We need the part that closes a fibre module's underside and retains its latch. Datum, in mm: x rearward from the cage stop, z up from the underside.

The body's floor is at z 0.2 and its sides at y ±6.575; ahead of x 0 they are at z -1.6 and ±6.75. Stay within 0.2 of these faces. Ahead of x -4.3 the body below z 0.2 narrows to y ±5.65, which frees the room beside it as far as y ±6.2, where the arms of the wire bail swing. Between x 0 and 3 the spring fingers of an EMI collar stand out of the sides, and out of the floor beyond y ±3.6: leave them free. Side grooves at x -2.3, 14.8 and 29.5 have ledges at z 4.8, 0.35 deep.

A 0.8 axle at x -4.6, z -0.3 lies in slots open below. The latch lever's foot pushes down at x -0.2, z -0.4 with 24 N. Its heel, at x -1.13, z -0.11, needs 1 N upward, and under 2 N when released. Its triangular post, 2.6 wide, emerges from x 2.6 to 4.65.

A 22.7 × 9.5 × 0.1 label must lie below the surface. Close the slot under the card (z 2.25) at x 37. Yearly need: 300,000.

Only 0.2 is free outside the body, so this is one 0.2 strip of 304 stainless from a progressive die. It also has to be a spring. The tongue that lifts the heel is 2.2 wide and touched 3.55 from its root; at 2 N it sees 2 × 3.55 / 0.0147 = 485 MPa. I therefore choose spring temper. Bent to 25°, the tongue would only touch the heel and give 0 N of the 1 N needed. So I bend it 2.5° further, to 27.5°, and the heel presses it back to 25°. Since the nose plate gives with it, the tongue has 6.5 N/mm, so 3.55 × tan 2.5° × 6.5 = 1.0 N; the released heel sinks 0.13 more, which makes 1.9 N.

The floor steps down to the nose, and the step keeps an edge at z -0.4 for the lever's foot. Two upright tabs end 0.025 below the axle and shut its slots. Six clips, leaning in 10°, stand on the groove ledges and catch about 0.3 deep.

A field embossed 0.12 deep takes the label. At the rear a tab rises to z 2.05, which leaves 0.2 below the card.

The part in FreeCAD (millimetres):

```python
"""Cover. Stainless channel with a stepped nose plate, a tongue that springs the lever, a label field and a rear tab.

While a press holds it home on the body, its six clips are staked into their grooves."""

from math import cos, radians, sin, tan
import FreeCAD as App
import Part
from FreeCAD import Vector

WIDTH = 13.55
OPENING_X = 37.1
NOSE_W = 13.9
NOSE_BELOW = 1.8  # within 1.4 +/- 0.5
AXIS_Z = 4.8  # optical axes, and the parting of the body's die
SHEET = 0.2  # thickness and inside bend radius
COVER_X, COVER_END, CHEEK_X, CHEEK_END = 3.15, 36.3, -4.15, -0.45
COVER_SIDE, CHEEK_TOP = 8.2, 7.2
NECK_W, STEP_W, STEP_Z = 6.2, 8.1, -0.6
PLATE_X, PLATE_W, PLATE_R = -6.6, 11.0, 0.9
KEEPER_X, KEEPER_END, KEEPER_GAP = -5.15, -4.45, 0.025  # tabs that shut the slots of the bail
TONGUE_ROOT, TONGUE_W = -4.3, 2.2
TONGUE_ANGLE = 27.5  # as it is formed; the heel presses it back to 25
SLIT_X, SLIT_END, SLIT_W = -4.65, -0.65, 0.45
TONGUE_L = SLIT_END - TONGUE_ROOT  # lanced, so the bend draws its tip 0.4 back from the window's end
TAB_W, RELIEF_X, RELIEF_W, JOGGLE_X, JOGGLE_END = 8.4, 35.5, 0.5, 35.85, 36.25
POST_HOLE = [(2.8, 1.42), (4.85, 0.25), (4.85, -0.25), (2.8, -1.42)]
POST_HOLE_Z = -0.4
FIELD_X, FIELD_L, FIELD_W, FIELD_R, FIELD_DEPTH = 20.6, 25.1, 11.3, 0.8, 0.12
CLIP_W, CLIP_L, CLIP_ANGLE, CLIP_SLIT = 1.6, 1.8, 10, 0.3  # lanced clips that catch 0.31 deep
CLIPS = [(-2.3, NOSE_W / 2), (14.8, WIDTH / 2), (29.5, WIDTH / 2)]
WIRE_D = 0.8
BAIL_Z = -0.3
PLAY = 0.05
BOARD_Z = 2.25
MID, PLATE_Z = SHEET / 2, SHEET / 2 - NOSE_BELOW
SIDE_PATH = [(0, MID), (WIDTH / 2 - MID, MID), (WIDTH / 2 - MID, COVER_SIDE)]
CHEEK_PATH = [(0, PLATE_Z), (NOSE_W / 2 - MID, PLATE_Z), (NOSE_W / 2 - MID, CHEEK_TOP)]
KEEPER_Y = PLATE_W / 2 + SHEET + MID + PLAY
KEEPER_PATH = [(0, PLATE_Z), (KEEPER_Y, PLATE_Z), (KEEPER_Y, BAIL_Z - WIRE_D / 2 - KEEPER_GAP)]
FLANGES = [(SIDE_PATH, COVER_X, COVER_END), (CHEEK_PATH, CHEEK_X, CHEEK_END), (KEEPER_PATH, KEEPER_X, KEEPER_END)]
STEP_PATH = [(COVER_X, MID), (-MID, MID), (-MID, PLATE_Z), (CHEEK_END, PLATE_Z)]
TONGUE_TIP = TONGUE_ROOT + TONGUE_L * cos(radians(TONGUE_ANGLE))
TONGUE_PATH = [(SLIT_X, PLATE_Z), (TONGUE_ROOT, PLATE_Z), (TONGUE_TIP, PLATE_Z + TONGUE_L * sin(radians(TONGUE_ANGLE)))]
CLIP_ROOT = AXIS_Z + CLIP_L / cos(radians(CLIP_ANGLE)) - MID * tan(radians(CLIP_ANGLE))  # its end lies on the groove's floor
TAB_PATH = [(RELIEF_X, MID), (JOGGLE_X, MID), (JOGGLE_END, MID + SHEET),
            (OPENING_X - MID, MID + SHEET), (OPENING_X - MID, BOARD_Z - 0.2)]

UP = Vector(0, 0, 1)
YZ = App.Rotation(Vector(1, 1, 1), 120)  # section in y and z, extruded along x
XZ = App.Rotation(Vector(1, 0, 0), 90)  # section in x and z, extruded along -y


def strip(plane, path, start, end, thickness=SHEET, radius=SHEET):
    """A strip that is bent along a centre line, from start to end along the normal of the plane."""
    bend = radius + thickness / 2
    points = [Vector(x, y, start) for x, y in path]
    ways = [(b - a).normalize() for a, b in zip(points, points[1:])]

    def skin(offset):
        def aside(way):
            return Vector(-way.y, way.x, 0) * offset

        line = [points[0] + aside(ways[0])]
        for corner, way_in, way_out in zip(points[1:], ways, ways[1:]):
            half = way_in.getAngle(way_out) / 2
            setback = bend * tan(half)
            middle = corner + (way_out - way_in).normalize() * (bend / cos(half) - bend)
            line += [corner - way_in * setback + aside(way_in),
                     middle + aside((way_in + way_out).normalize()),
                     corner + way_out * setback + aside(way_out)]
        line.append(points[-1] + aside(ways[-1]))
        return line

    left, right = skin(thickness / 2), skin(-thickness / 2)[::-1]
    section = []
    for side, other in ((left, right), (right, left)):
        for i in range(1, len(side) - 1, 3):
            section.append(Part.LineSegment(side[i - 1], side[i]).toShape())
            section.append(Part.Arc(side[i], side[i + 1], side[i + 2]).toShape())
        section.append(Part.LineSegment(side[-2], side[-1]).toShape())
        section.append(Part.LineSegment(side[-1], other[0]).toShape())
    solid = Part.Face(Part.Wire(section)).extrude(Vector(0, 0, end - start))
    solid.Placement = App.Placement(Vector(0, 0, 0), plane)
    return solid


def label_field(z, grow=0.0):
    """The shape that the embossing punch leaves in a face at z."""
    radius = FIELD_R + grow
    top_radius = radius - FIELD_DEPTH * tan(radians(50))
    x, y = FIELD_L / 2 - FIELD_R, FIELD_W / 2 - FIELD_R  # centres of the corners
    parts = []
    for along, across, angle in ((x, y, 0), (y, x, 90)):
        foot, top = across + radius, across + top_radius
        section = Part.makePolygon([
            Vector(-along, -foot, 0), Vector(-along, foot, 0),
            Vector(-along, top, FIELD_DEPTH), Vector(-along, -top, FIELD_DEPTH), Vector(-along, -foot, 0),
        ])
        bar = Part.Face(section).extrude(Vector(2 * along, 0, 0))
        bar.rotate(Vector(0, 0, 0), UP, angle)
        parts.append(bar)
    for corner_x, corner_y, angle in ((x, y, 0), (-x, y, 90), (-x, -y, 180), (x, -y, 270)):
        corner = Part.makeCone(radius, top_radius, FIELD_DEPTH, Vector(0, 0, 0), UP, 90)
        corner.rotate(Vector(0, 0, 0), UP, angle)
        corner.translate(Vector(corner_x, corner_y, 0))
        parts.append(corner)
    field = parts[0].multiFuse(parts[1:]).removeSplitter()
    field.translate(Vector(FIELD_X, 0, z))
    return field


plate = Part.makeBox(CHEEK_X - PLATE_X, PLATE_W, SHEET, Vector(PLATE_X, -PLATE_W / 2, -NOSE_BELOW))
corners = [e for e in plate.Edges if e.BoundBox.ZLength > SHEET / 2 and e.CenterOfMass.x < PLATE_X + 0.01]
plate = plate.makeFillet(PLATE_R, corners)
bent = []
for path, x0, x1 in FLANGES:
    channel = [(-y, z) for y, z in reversed(path[1:])] + path[1:]
    bent.append(strip(YZ, channel, x0, x1))
bent.append(strip(XZ, STEP_PATH, -NECK_W / 2, NECK_W / 2))
bent.append(strip(XZ, [(-MID, STEP_Z), *STEP_PATH[2:]], -STEP_W / 2, STEP_W / 2))
cover = plate.multiFuse(bent).removeSplitter()

# Openings for the tongue, the post and the rear tab
for x0, x1, width, slit in ((SLIT_X, SLIT_END, TONGUE_W, SLIT_W), (RELIEF_X, OPENING_X, TAB_W, RELIEF_W)):
    start = x0 + slit / 2
    window = Part.makeBox(x1 - start, width + 2 * slit, 2 * NOSE_BELOW, Vector(start, -width / 2 - slit, -NOSE_BELOW))
    slit_ends = [
        Part.makeCylinder(slit / 2, 2 * NOSE_BELOW, Vector(start, y, -NOSE_BELOW))
        for y in (-(width + slit) / 2, (width + slit) / 2)
    ]
    cover = cover.cut(window.multiFuse(slit_ends).removeSplitter())
post_hole = [(CHEEK_END, POST_HOLE[0][1]), *POST_HOLE, (CHEEK_END, POST_HOLE[-1][1])]
post_hole = [Vector(x, y, POST_HOLE_Z) for x, y in post_hole]
cover = cover.cut(Part.Face(Part.makePolygon(post_hole + post_hole[:1])).extrude(Vector(0, 0, 1)))
for path, width in ((TONGUE_PATH, TONGUE_W), (TAB_PATH, TAB_W)):
    cover = cover.fuse(strip(XZ, path, -width / 2, width / 2))
cover = cover.fuse(label_field(SHEET, grow=0.07)).cut(label_field(0))

# Clips
for x, y in CLIPS:
    length, height = CLIP_W + 2 * CLIP_SLIT, CLIP_L + 2 * CLIP_SLIT
    window = Part.makeBox(length, 2 * NOSE_W, height, Vector(x - length / 2, -NOSE_W, CLIP_ROOT - CLIP_L - CLIP_SLIT))
    window = window.makeFillet(MID, [e for e in window.Edges if e.BoundBox.YLength > NOSE_W])
    cover = cover.cut(window)
for x, y in CLIPS:
    clip_path = [
        (y - MID, CLIP_ROOT + CLIP_SLIT),
        (y - MID, CLIP_ROOT),
        (y - MID - CLIP_L * sin(radians(CLIP_ANGLE)), CLIP_ROOT - CLIP_L * cos(radians(CLIP_ANGLE))),
    ]
    for path in (clip_path, [(-y, z) for y, z in clip_path]):
        cover = cover.fuse(strip(YZ, path, x - CLIP_W / 2, x + CLIP_W / 2))

result = cover.removeSplitter()
Part.show(result)
```
